This leg carries the left rear seat of a mower's cargo basket, with up to 550 N downward. Its datum is the M8 foot bolt on a flat frame rail: the basket's M8 bolt stands 29 mm farther back, equally far from the machine's centreline, and the basket's flat underside is 186.8 mm above the foot's seat. A sheet cover fills the space behind, starting 19 mm behind the foot bolt, with its side 19 mm outboard of both bolts and its top 162 mm up; the moving track begins 38 mm outboard. The cover's 1.2 mm foot flange reaches forward onto the rail, and the leg's foot is seated on it, under the same bolt. The leg stands in rain and vibration, and 400 are needed a year.

The cover blocks a straight post between the bolts, so the leg goes round it. The foot sits in front of the cover, an upright web rises 0.5 mm outside the cover's side, and a top flange turns back inward over the cover.

All three come from one piece of 4 mm S235, laser-cut and folded twice, so there is no weld to distort it. The web is 40 mm wide and steps back between foot and seat. Its outer face stays 14.5 mm from the track.

The foot is only 32 mm wide, because it must end before the cover, and its bend is the weakest place. Its section modulus is 85 mm³, and the bolts lie 21.5 mm inside the middle of the web's thickness. Sideways bending gives 550 × 21.5 / 85 = 139 MPa, about 60% of the yield. The 29 mm between the bolts also twists the foot, which is to be tested. Where the bend meets the flat of the foot, this twist of 550 × 29 N mm makes about 100 MPa of shear. With the 100 MPa of bending there, that equals some 200 MPa, 85% of the yield, unless the basket steadies the leg. The finish is powder coat.

CAD program (OpenSCAD, mm):

```openscad
/*
Left basket leg, placed as on the machine: x runs outboard from the centreline, y to the rear, z up from the ground.

The foot bolt stands at x 277, y 126, and the foot's seat lies at z 348.2.
*/

$fn = 96;

THIN = 1.2;
EAR_T = 4;
CLEAR = 9;  // hole for the M8 bolts
PLAY = 0.5;  // gap between the web and the cover's side
SIDE_X = 296;
RAIL_Z = 347;
COVER_SPAN = [145, 398];
FOOT_X = 263;
FOOT_Y = 110;
FOOT_BOLT = [277, 126];
BASKET_Z = 535;
LEG_Y = 155;
SEAT_X = 277;
LEG_W = 40;

t = EAR_T;
web = SIDE_X + PLAY;
low = RAIL_Z + THIN + 2 * t;
high = BASKET_Z - 2 * t;
y0 = LEG_Y - LEG_W / 2;
y1 = LEG_Y + LEG_W / 2;
reach = web - t - FOOT_X;

function unit(v) = v / norm(v);

// Points of the arc of radius r that rounds corner p between directions d1 and d2.
function arc(p, d1, d2, r) =
    let (
        turn = atan2(cross(d1, d2), d1 * d2),
        s = sign(turn),
        start = p - d1 * r * tan(abs(turn) / 2),
        centre = start + s * r * [-d1.y, d1.x],
        heading = atan2(d1.y, d1.x),
        n = ceil($fn * abs(turn) / 360)
    )
    [for (k = [0:n])
        let (h = heading + turn * k / n)
        centre + s * r * [sin(h), -cos(h)]];

// A polygon through [u, v] or [u, v, corner radius].
module outline(corners) {
    n = len(corners);
    polygon([
        for (i = [0:n - 1])
            let (
                c = corners[i],
                a = corners[(i + n - 1) % n],
                b = corners[(i + 1) % n],
                p = [c.x, c.y]
            )
            each is_undef(c[2])
                ? [p]
                : arc(p, unit(p - [a.x, a.y]), unit([b.x, b.y] - p), c[2])
    ]);
}

// A bend about the y axis and a straight flange beyond it toward -x, with corners of radius tip.
module flange(w, length, t, tip) {
    translate([0, w, 0])
        rotate([90, 0, 0])
            rotate_extrude(angle = 90)
                translate([t, 0])
                    square([t, w]);
    translate([0, 0, t])
        linear_extrude(t)
            outline([[0, 0], [0, w], [-length, w, tip], [-length, 0, tip]]);
}

// A round hole through what lies within depth of the level z.
module pierce(z, d, spot, depth = 12) {
    translate([spot.x, spot.y, z])
        cylinder(d = d, h = 2 * depth, center = true);
}

difference() {
    union() {
        translate([web, 0, 0])
            rotate([90, 0, 90])
                linear_extrude(t)
                    outline([
                        [FOOT_Y, low],
                        [y1, low, 5],
                        [y1, high],
                        [y0, high],
                        [y0, low + 45, 20],
                        [FOOT_Y, low + 18, 10]
                    ]);
        translate([web - t, y0, high])
            flange(LEG_W, reach, t, tip = 5);
        translate([web - t, FOOT_Y, low])
            mirror([0, 0, 1])
                flange(COVER_SPAN[0] - 3 - FOOT_Y, reach, t, tip = 5);
    }
    pierce(BASKET_Z, CLEAR, [SEAT_X, LEG_Y]);
    pierce(RAIL_Z, CLEAR, FOOT_BOLT);
}
```
